Trailing leads on a welding crawler are held by rubber-lined clips, and this post carries a clip at the right distance from the chassis. Measured from the chassis's outer face, an 8 mm lead leaves its plug 22 mm out and should run straight into its clip, which holds the lead's centre 6 mm above the seat of its flat tab, 12 mm wide and 1.2 mm thick with an M5 hole; the second post on each crawler carries a similar clip for a 12 mm lead, centre 8 mm above its seat. The chassis plate is 10 mm thick and can be drilled and reached from behind, each lead may be pulled sideways with 30 N, the site is wet and dirty, and 400 posts are needed a year.

The lead runs 22 mm out and its clip takes 6 mm, so the post is 16 mm long. It is turned from 6061 bar, 16 mm across, which seats the 12 mm tab across its width, and anodised against the weather. Both ends have 0.5 mm chamfers.

One M5 thread runs right through and serves both ends. A 16 mm countersunk screw from behind the plate enters 6 mm. An 8 mm screw through the clip's tab enters about 6.8 mm, so the two stay 3 mm apart.

The larger lead is the worse case. Its 30 N acts 24 mm from the chassis, 0.72 N m, which the foot's rim turns into 720/7.5 = 96 N on the screw. That is little for an M5.

The part in CadQuery (millimetres):

```python
"""Cable post."""

import cadquery as cq

POST_D, POST_L = 16, 16

result = (
    cq.Workplane("XY")
    .circle(POST_D / 2)
    .extrude(POST_L)
    .faces("<Z or >Z")
    .edges()
    .chamfer(0.5)
    .faces(">Z")
    .workplane()
    .hole(5)
)
```
